A safety scanner hangs at each of two corners of a driverless forklift and must be aimed so that its beam runs level. This part carries one scanner from the truck's steel shell.

Datum: the shell's upright face is y = 0, with -y pointing away from it; x = 0 is the scanner's middle; z is height above the ground.

- Scanner: 0.7 kg, top face at z = 192, centre of mass near y = -42. Three M5 threads in its top at (±32, -16) and (0, -40).
- Pitch and roll adjustable by 2 degrees from above, then locked.
- A sheet hood covers everything. Its cheeks are 104 apart inside, and it needs two fixing points on each side, at y = -14 and -44, z = 204.
- Shocks of 5 g from floor joints.
- 400 a year.

The load is tiny: 0.7 kg at 5 g and 42 mm out gives 1.4 N m, about 1.3 MPa in an 8 mm plate. Threads decide the thickness. The hood's fixing points become M4 holes tapped into the plate's short edges, and 8 mm leaves 2 mm of steel on either side of them. It also gives the aiming threads 8 mm of length.

Those are three M10 x 1 holes directly above the scanner's own threads. A hollow screw in each bears on the scanner's top, and an M5 screw through it pulls the scanner tight and keeps the hollow screw from turning. That pull does not load the plate's own threads, which keep about 0.1 mm of play; over the 24 mm between front and rear screws, shocks could rock the beam by 0.2 degrees. So the M10 threads get medium-strength liquid thread lock just before aiming, and fresh lock at each new setting. Three points fix a plane, and the fine pitch moves 1 mm per turn.

The plate is laser-cut S235, 104 x 56 mm, so it fills the hood's width. Its long edge is straight for welding to the shell.

The model, in CadQuery:

```python
"""Scanner shelf. Welded to the shell's corner at y = 0. The scanner hangs under it, and the hood is screwed to its edges.
Here z = 0 is the plate's underside, which lies 200 above the ground."""

import cadquery as cq

SCANNER_HOOD_HALF = 52
SCANNER_SHELF_T = 8
SCANNER_HOOD_SCREWS = (-14, -44)
AIM_SCREWS = [(-32, -16), (32, -16), (0, -40)]
AIM_D = 10
PITCH = {3: 0.5, 4: 0.7, 5: 0.8, 6: 1, 8: 1.25, 10: 1.5, 12: 1.75, 16: 2, 20: 2.5}


def tapped(d, mouth, depth):
    """A blind thread, with the tap drill's run-out and point below it."""
    drill = round(d - PITCH[d], 1)
    drill_depth = depth + 3 * PITCH[d]
    return (
        cq.Workplane("XY", origin=mouth)
        .polyline([
            (0, 0),
            (0, d / 2),
            (-depth, d / 2),
            (-depth, drill / 2),
            (-drill_depth, drill / 2),
            (-drill_depth - 0.3 * drill, 0),
        ])
        .close()
        .revolve(360, (0, 0, 0), (1, 0, 0))
    )


result = (
    cq.Workplane("XY")
    .moveTo(0, -28)
    .rect(2 * SCANNER_HOOD_HALF, 56)
    .pushPoints(AIM_SCREWS)
    .circle(AIM_D / 2)
    .extrude(SCANNER_SHELF_T)
)
for y in SCANNER_HOOD_SCREWS:
    screw = tapped(4, (SCANNER_HOOD_HALF, y, SCANNER_SHELF_T / 2), 8)
    result = result.cut(screw).cut(screw.mirror("YZ"))
```
